A tray's lever is kept shut by a button that covers the lever's tongue and must slide 2 mm to the right under a finger to free it. Sideways from the tongue's tip and rearwards from the floor of the finger channel, the tongue's front face is 2.0 mm deep; the channel's floor, 1.5 mm thick, starts 2.15 mm to the right and has a window 7.8 mm high that ends at 13.8 mm; a wall runs back from that floor's left edge, above and below the window, and its right face, at 3.65 mm, is there to stop the button; a spring 3.2 mm across, 4.1 mm deep, pushes left from a seat at 16.3 mm that reaches 6.9 mm deep, with 3.4 N at 11 mm long and 5.3 N at 9 mm; and a flat steel plate lies 16.4 mm deep. The tongue may press forward on the button with 30 N, no grease is allowed, and the yearly need is 48,000.

Acetal slides on plastic and steel without grease, and at this number a mould is the obvious way.

The button is 13.2 x 7.4 mm and covers the tongue by 1.4 mm, so 2 mm of travel frees it with 0.6 mm to spare. A ridge at its right end gives the finger a hold. Behind the channel's floor a flange, 12 mm high, keeps the button from coming out through the 7.8 mm window, and its left edge stops on the wall there.

The 30 N from the tongue acts up to 5 mm left of that flange. In the 2.7 mm thick nose this gives 152 / 9 = 17 MPa. It also tries to tip the button, as does the finger, which pushes well ahead of the spring. So a thin fin runs back to the steel plate and ends in a long foot, 14.6 mm to the right of the flange's left edge, where 10 N is enough to resist. The fin slopes away under the spring's seat. A bore holds the spring straight.

The part in FreeCAD (millimetres):

```python
"""Release button, drawn face up: x runs to the right and z forward. The tongue's tip lies at x = 30.7, the channel's floor at z = 4.4."""

import math
import FreeCAD as App
import Part
from FreeCAD import Vector

DRAFT, WALL = 0.75, 1.5
SEAM_X = 32.5
SEAM_GAP = 0.7
FLOOR_Z = 4.4
BUTTON_XS = (29.3, 42.5)
BUTTON_H = 7.4
BUTTON_Z = 5.2
BUTTON_FOOT_X = 49
BEZEL_Z = -12
BUTTON_SPRING = dict(wire=0.4, outer=3.2, active_coils=12, free_length=14.5, fitted_length=11)
SPRING_SEAT_X, SPRING_Z = 47, 0.3

X_AXIS, Z_AXIS = Vector(1, 0, 0), Vector(0, 0, 1)


def tan(degrees):
    return math.tan(math.radians(degrees))


def drafted(xs, width, zs, radius=0, draft=DRAFT, true_at=None):
    """A block that narrows from the first of zs to the second, and is xs by width at true_at; radius: its left corners."""
    more = abs((zs[1] if true_at is None else true_at) - zs[0]) * tan(draft)
    height = abs(zs[1] - zs[0])
    inset = height * tan(draft)
    x_min, x_max, side = xs[0] - more, xs[1] + more, width / 2 + more

    # Wedges narrow along y, so they are stood up along z
    x_mid = x_min + radius
    block = Part.makeWedge(
        x_mid, 0, -side, -side + inset, x_mid if radius else x_min + inset,
        x_max, height, side, side - inset, x_max - inset,
    ).rotated(Vector(), X_AXIS, 90)
    if radius:
        # Left wall between two quarter cones
        flat = side - radius
        wall = Part.makeWedge(
            x_min, 0, -flat, -flat, x_min + inset,
            x_mid, height, flat, flat, x_mid,
        ).rotated(Vector(), X_AXIS, 90)
        corner = Part.makeCone(radius, radius - inset, height, Vector(), Z_AXIS, 90)
        back = corner.rotated(Vector(), Z_AXIS, 90).translated(Vector(x_mid, flat, 0))
        front = corner.rotated(Vector(), Z_AXIS, 180).translated(Vector(x_mid, -flat, 0))
        block = block.multiFuse([wall, back, front]).removeSplitter()
    if zs[1] < zs[0]:
        block = block.rotated(Vector(), X_AXIS, 180)
    return block.translated(Vector(0, 0, zs[0]))


def over_button_foot():
    heel, toe = (BUTTON_XS[1] - 0.4, SPRING_Z - 2.9), (BUTTON_FOOT_X + 1, BEZEL_Z + 1.5)
    points = [heel, toe, (80, toe[1]), (80, SPRING_Z), (heel[0], SPRING_Z), heel]
    outline = Part.makePolygon([Vector(x, -1.5, z) for x, z in points])
    return Part.Face(outline).extrude(Vector(0, 3, 0))


left, right, under = SEAM_X + SEAM_GAP / 2 + WALL, BUTTON_XS[1], FLOOR_Z - WALL - 0.15

button = drafted(BUTTON_XS, BUTTON_H, (2.5, BUTTON_Z), 0.5, true_at=2.5)
button = button.fuse(
    drafted((right - 2.7, right - 0.5), BUTTON_H - 1, (BUTTON_Z, BUTTON_Z + 1), 0.8, 20, BUTTON_Z)
)  # finger ridge

# Flange behind the channel's floor, spring barrel, and a fin whose long foot runs on the steel plate
flange = Part.makeBox(right - left, 12, 1.3, Vector(left, -6, under - 1.3))
barrel = drafted((left + 0.2, right - 0.2), 5.8, (under - 1.3, SPRING_Z - 2.9))
fin = drafted((left + 0.5, BUTTON_FOOT_X), 1.4, (SPRING_Z - 2.9, BEZEL_Z + 0.15)).cut(over_button_foot())
button = button.fuse(flange).fuse(barrel).fuse(fin)

spring_bore = Part.makeCone(
    1.7,
    1.8,
    8,
    Vector(SPRING_SEAT_X - BUTTON_SPRING["fitted_length"], 0, SPRING_Z),
    X_AXIS,
)
button = button.cut(spring_bore).removeSplitter()

result = button
Part.show(result)
```
